- Lower half of a housing for mains supply, motor and controls, on a bed.
- Datum: x along the machine, y from its centre, z from the bed.
- The cover meets it at z 26. Shared outline: sides of radius 452 about (72, ±290), hollow ends of radius 436 about (-413, 0) and 400 about (669, 0), corners 16. The cover has a rebate 1.35 in from the outline, 2.8 high.
- Cover bosses end at z 40 over (42, ±135) and (250, ±88), for 3.5 × 13 tapping screws from below.
- A steel plate lies at z 5, held by M4 from below at (100, 108), (220, -110), (222, 56), (100, -50). Its M5 heads hang below it at x 156 and 246, y ±19.
- Rubber feet 2.5 high underneath carry 160 N.
- Openings: beam 104 wide from z 7; inlet 47 × 27 in the back, centred on y 87 and z 26 and square to the wall there; three 10 mm leads or plugs in the front at y ±91 and -69, centred on z 26.
- Drips must not collect. 1,500 a year.

Mains inside calls for flame-retardant plastic, and the wells, ribs and seam come free in a mould, so the tray is moulded in V0-grade ABS.

The floor is 2.5 mm, all there is between feet and plate. Walls are 2.75 mm at the seam and thicken downward with 1° of draft on each face. A tongue 2.5 mm high, set 1.55 mm in, enters the cover's rebate with 0.2 mm of play and keeps drips out.

Four hollow wells rise to z 40, so short screws reach the cover's bosses. Each is tied to the side wall by a rib. The plate's M5 heads get 11 mm holes and its M4 screws 4.5 mm ones. Four 8 mm drains let out any water that gets in. At a 4 mm hole surface tension would hold about 6 mm of water, 2.5 mm of it within the floor, so some 3.5 mm could stand inside; an 8 mm hole holds only about 1 mm, less than the floor's thickness, and so runs empty.

The inlet and the three round openings are split by the seam, so their fittings drop in from above before the cover closes.

The part in CadQuery (millimetres):

```python
"""Foot tray."""

import math
import cadquery as cq

BEAM_X = (136, 826)
BEAM_Y = 52
BEAM_Z = (7, 59)
BEAM_R = 18
RIDGE_Y = 13
ROOF_EDGE = 38
CHASSIS_BOLTS = [(x, s * 19) for x in (156, 246, 730, 800) for s in (-1, 1)]
TRAY_BOLTS = [(100, 108), (220, -110), (222, 56), (100, -50), (715, -62), (715, 62), (885, -22), (885, 22)]
SEAM = 26
TRAY_Z = 2.5
FLOOR_Z = 5
TRAY_DRAFT = 1
TRAY_EDGE = 3
TONGUE = 2.5
FOOT_SIDE, FOOT_BACK, FOOT_FRONT = (72, 290, 452), (-413, 436), (669, 400)  # the walls are arcs: centre, radius
MIDDLE_X = sum(BEAM_X) / 2
DRAIN_D, DRAINS = 8, [(x, s * y) for x, y in ((66, 20), (244, 54), (693, 30), (885, 50)) for s in (-1, 1)]    # so wide that surface tension holds no water above the floor
WELL_Z = 40                             # the screw wells meet the covers' bosses here
FOOT_WELLS = [(x, s * y) for x, y in ((42, 135), (250, 88)) for s in (-1, 1)]
FOOT_PLUG_Y = 91
FOOT_LEAD_Y = -69
PORT_D = 10
INLET_ANGLE, INLET = 11.5, (47, 27, 32)


def sin(a):
    return math.sin(math.radians(a))


def cos(a):
    return math.cos(math.radians(a))


def tan(a):
    return math.tan(math.radians(a))


def polar(r, a, origin=(0, 0)):
    return origin[0] + r * cos(a), origin[1] + r * sin(a)


def heading(p, q):
    return math.degrees(math.atan2(q[1] - p[1], q[0] - p[0]))


def lathed(*profile):
    """A solid of revolution about z from (radius, z) corners."""
    return cq.Workplane("XZ").polyline(profile).close().revolve(360, (0, 0), (0, 1))


def beam_outline(inset=0):
    """The beam's outside, in y and z."""
    slope = heading((RIDGE_Y, BEAM_Z[1]), (BEAM_Y, ROOF_EDGE))
    half = [(BEAM_Y - inset, BEAM_Z[0] + inset), (BEAM_Y - inset, ROOF_EDGE - inset * tan(45 + slope / 2)),
            (RIDGE_Y + inset * tan(slope / 2), BEAM_Z[1] - inset)]
    points = [*half, *((-y, z) for y, z in reversed(half)), half[0]]
    return cq.Sketch().polygon(points).vertices(">X or <X").fillet(BEAM_R - inset)


def foot_plan(inset):
    x, y, r = FOOT_SIDE
    return (
        cq.Sketch()
        .push([(x, -y)]).circle(r - inset)
        .reset().push([(x, y)]).circle(r - inset, mode="i")
        .reset().push([(FOOT_FRONT[0], 0)]).circle(FOOT_FRONT[1] + inset, mode="s")
        .reset().push([cq.Location((FOOT_BACK[0], 0, 0), (0, 0, 1), 180)]).circle(FOOT_BACK[1] + inset, mode="s")
        .reset().vertices().fillet(16 - inset)
    )


def drafted(inset, z0, z1, neutral, angle):
    """A prism that has the plan's size at the neutral height and narrows upward by the angle."""
    bottom, top = (foot_plan(inset + (z - neutral) * tan(angle)) for z in (z0, z1))
    return (
        cq.Workplane(origin=(0, 0, z0))
        .placeSketch(bottom, top.moved(cq.Location((0, 0, z1 - z0))))
        .loft(ruled=True)
    )


def beam_room():
    """The beam, with room round it."""
    return (
        cq.Workplane("YZ", origin=(BEAM_X[0] - 6, 0, 0))
        .placeSketch(beam_outline(-0.8))
        .extrude(BEAM_X[1] - BEAM_X[0] + 9)
    )


def on_wall(arc, y, toward):
    """The place on a hollow wall's seam at y, its z pointing out of the housing (toward +x or -x)."""
    x = arc[0] - toward * math.sqrt(arc[1] ** 2 - y ** 2)
    return cq.Plane(origin=(x, y, SEAM), xDir=(y, arc[0] - x, 0), normal=(arc[0] - x, -y, 0))


INLET_PLACE = cq.Plane(
    origin=(*polar(FOOT_BACK[1], INLET_ANGLE, (FOOT_BACK[0], 0)), SEAM),
    xDir=(-sin(INLET_ANGLE), cos(INLET_ANGLE), 0),
    normal=(cos(INLET_ANGLE), sin(INLET_ANGLE), 0),
)
FOOT_PORTS = [on_wall(FOOT_FRONT, y, 1) for y in (-FOOT_PLUG_Y, FOOT_PLUG_Y, FOOT_LEAD_Y)]


def inlet_window():
    w, h = INLET[0] / 2 + 0.2, INLET[1] / 2 + 0.2
    return (
        cq.Workplane(INLET_PLACE)
        .polyline([(w, -h), (w + 0.4, 0), (w, h), (-w, h), (-w - 0.4, 0), (-w, -h)])
        .close()
        .extrude(7, both=True)
    )


def rib(x, y, height, neutral, angle):
    """A rib from a boss at x, y outward to the side wall."""
    grow = 2 * neutral * tan(angle)
    return (
        cq.Workplane(origin=(x, y + math.copysign(22.5, y), 0))
        .rect(1.8 + grow, 40 + grow)
        .extrude(height, taper=angle)
    )


def well_bore():
    return lathed((0, 0), (5, 0), (4.2, WELL_Z - 2.5), (0, WELL_Z - 2.5))


def well():
    return lathed((0, FLOOR_Z - 1), (7.3, FLOOR_Z - 1), (6.6, WELL_Z), (0, WELL_Z))


# The inside of the tray, less the ribs of its screw wells
room = drafted(2.75, FLOOR_Z, SEAM + 5, SEAM, -TRAY_DRAFT).faces("<Z").edges().chamfer(1)
for x, y in FOOT_WELLS:
    room = room.cut(rib(x, y, SEAM - 6, FLOOR_Z, 0.6))

tray = drafted(0, TRAY_Z, SEAM, SEAM, TRAY_DRAFT).faces("<Z").edges().fillet(TRAY_EDGE)
tray = tray.union(cq.Workplane(origin=(0, 0, SEAM)).placeSketch(foot_plan(1.55)).extrude(TONGUE))
tray = tray.cut(room)

# Screw wells
for x, y in FOOT_WELLS:
    tray = tray.union(well().translate((x, y, 0)))
for x, y in FOOT_WELLS:
    tray = tray.cut(well_bore().translate((x, y, 0)))
tray = tray.cut(cq.Workplane().pushPoints(FOOT_WELLS).circle(4 / 2).extrude(WELL_Z + 1))

# Holes in the floor
for places, d in ((CHASSIS_BOLTS, 11), (TRAY_BOLTS, 4.5), (DRAINS, DRAIN_D)):
    points = [p for p in places if p[0] < MIDDLE_X]
    tray = tray.cut(cq.Workplane().pushPoints(points).circle(d / 2).extrude(FLOOR_Z + 1))

# Openings in the walls
tray = tray.cut(beam_room()).cut(inlet_window())

# Holes for two blanking plugs and a strain relief, split by the seam
for place in FOOT_PORTS:
    port = cq.Workplane(place).circle(PORT_D / 2).extrude(8, both=True)
    tongue_gap = cq.Workplane(place).rect(PORT_D, 2 * TONGUE).extrude(8, both=True).translate((0, 0, TONGUE))
    tray = tray.cut(port).cut(tongue_gap)

result = tray
```
